Two decorative jaws hang in front of a toy spider's head, and a child pushes each one onto the lower edge of the head's front wall. Measured from the wall's outer face at that edge, the wall is 1.6 mm thick and leans back by 1.5°. It has a slot 2.2 mm wide and 5.1 mm high, open at the edge, and on its outside a pad 0.35 mm proud that ends 9.4 mm up. Later the edge stands on a plate, but until then the jaw must stay on by itself. A box lid, 2 mm below the edge, ends 21.3 mm ahead of the wall; beyond it the jaw may curl lower. There is no load but a child's fingers. Yearly: 120,000.

The jaw's root is a clip astride the wall, 12 mm high and 5.2 mm wide. A 2 mm web joins its two sides, lies in the wall's slot and keeps the jaw from shifting sideways.

The outer side has a barb that hooks 0.3 mm over the top of the pad. The inner side is a leaf 1.1 mm thick that presses on the wall 10.5 mm up and gives way as the barb passes. It is free for 5.5 mm above the web, so the strain is at most 1.5 × 1.1 × 0.33 / 5.5² = 1.8 %, which ABS takes for a few fittings.

Ahead of the wall an arm rises over the lid and carries a thicker plate and a curved claw. The claw ends about 33 mm out and dips below the lid's top only beyond its edge.

Everything is drawn about one middle plane. The mould parts there, the barb lies in the parting direction's outline, and no slide is needed.

The model, in CadQuery:

```python
"""Fang. Its root is a clip astride the shell's wall: the inner leaf yields until the outer jaw's barb has passed the pad.

The origin lies on the wall's outer face at its lower edge, which is the floor named below; x runs back into the head, y up and z across.
The lists of places count their first figure, the spider's y and the model's x, from the spider's middle, 44.7 behind that face.
"""

import math
import cadquery as cq

FINE_GRIP = 0.03  # how far the leaf is drawn into the wall that it presses on
SLIP = 0.05  # play between the outer jaw and the pad, and between the leaf's foot and the wall
LATCH_BARB = 0.3  # how far the barb hooks over the pad
EJECTOR = (3.4, 0.1)  # round ejector mark on the claw: diameter, which is cut 0.6 smaller below, and depth
FANG_T = 2
CHEEK_Y = -44.7  # the wall that the fangs clip on, at the floor
FANG_ROOT = (12, 5.2, 1.7)  # the clip: height, width, front of its outer jaw from the wall
FANG_WEB = 5  # height of the web between the jaws, which lies in a slot of the wall
FANG_LEAF = (1.1, 0.25, 10.5)  # inner, springy jaw: thickness, gap to the wall, height at which it presses
FANG_PAD = (LATCH_BARB + 0.05, 9.4)  # on the wall, for the outer jaw's barb: rise, height
FANG_ARM = [(-46, 0), (-48.5, 0), (-60, 9), (-60, 18), (-57, 17), (-46.4, 12), (-46, 12)]  # y, height over the floor
FANG_MARK = (-73.6, 3.6)
FANG_PLATE = [(-56.3, 14), (-57.5, 17.6), (-60, 19), (-62.5, 19), (-69, 15.8), (-73, 14), (-72.8, 8.8), (-69, 6.2), (-67.7, 6.4), (-65, 9.3), (-62.5, 10), (-59, 9.4), (-57, 11)]
FANG_CLAW = [(-68.8, 7), (-71.3, 1.2), (-73.3, -2.8), (-75.2, -3.8), (-76.8, -1.6), (-77.6, 3), (-76.2, 8), (-74.6, 13.2)]
FANG_RIDGE = [(-62.3, 17), (-62.5, 14.3), (-71.3, 11.3), (-71.3, 8.8)]
WALL = 1.6
SHELL_DRAFT = 1.5


def slope(angle):
    return math.tan(math.radians(angle))


def lean_of(start, end):
    return math.degrees(math.atan2(end[0] - start[0], end[1] - start[1]))


def outline(points):
    """A closed outline through the points."""
    return cq.Workplane("XY").polyline(points).close()


def stroke(points, width, amount):
    """A line of round-ended slots through the points, raised to both sides."""
    line = cq.Workplane("XY")
    for a, b in zip(points, points[1:]):
        slot = (
            cq.Workplane("XY")
            .moveTo((a[0] + b[0]) / 2, (a[1] + b[1]) / 2)
            .slot2D(math.dist(a, b) + width, width, 90 - lean_of(a, b))
            .extrude(amount, both=True)
        )
        line = line.union(slot) if line.objects else slot
    return line


def on_cheek(points):
    """Points given behind the cheek's drafted front face, as places from its foot."""
    return [(u + z * slope(SHELL_DRAFT), z) for u, z in points]


def at_root(points):
    return [(y - CHEEK_Y, z) for y, z in points]


(height, width, front), (leaf, gap, press), (rise, pad) = FANG_ROOT, FANG_LEAF, FANG_PAD
jaw, crest, back = -rise - SLIP, LATCH_BARB - rise, WALL + gap + leaf

arm = outline(at_root(FANG_ARM)).extrude(FANG_T / 2, both=True)
web = outline([(0.2 - front, 0), (back - 0.3, 0), (back - 0.3, FANG_WEB), (0.2 - front, FANG_WEB)]).extrude(FANG_T / 2, both=True)
claw = (
    cq.Workplane("XY")
    .spline(at_root(FANG_CLAW))
    .lineTo(*at_root(FANG_PLATE)[4])
    .close()
    .extrude(FANG_T / 2 - 0.1, both=True)
)
plate = outline(at_root(FANG_PLATE)).extrude(FANG_T / 2 + 0.4, both=True).edges("|Z").fillet(0.8)
ridge = stroke(at_root(FANG_RIDGE), 1.1, FANG_T / 2 + 0.7)

outer_jaw = outline(
    [(-front, 0), *on_cheek([(jaw, 0), (jaw, pad), (crest, pad + crest - jaw), (crest, pad + 0.8), (jaw - 0.4, height)]), (-front, height)]
).extrude(width / 2, both=True, taper=0.5)
inner_jaw = outline(
    on_cheek([(WALL + SLIP, 0), (back, 0), (back, height), (WALL + 0.5, height), (WALL - FINE_GRIP, press + 0.3), (WALL - FINE_GRIP, press - 0.3), (WALL + gap, press - 1.5), (WALL + gap, FANG_WEB)])
).extrude(width / 2, both=True, taper=0.5)

mark = (
    cq.Workplane("XY", origin=(0, 0, FANG_T / 2 - 0.1 - EJECTOR[1]))
    .pushPoints(at_root([FANG_MARK]))
    .circle((EJECTOR[0] - 0.6) / 2)
    .extrude(FANG_T / 2 + 0.1 + EJECTOR[1])
)

result = arm.union(web).union(claw).union(plate).union(ridge).union(outer_jaw).union(inner_jaw).cut(mark)
```
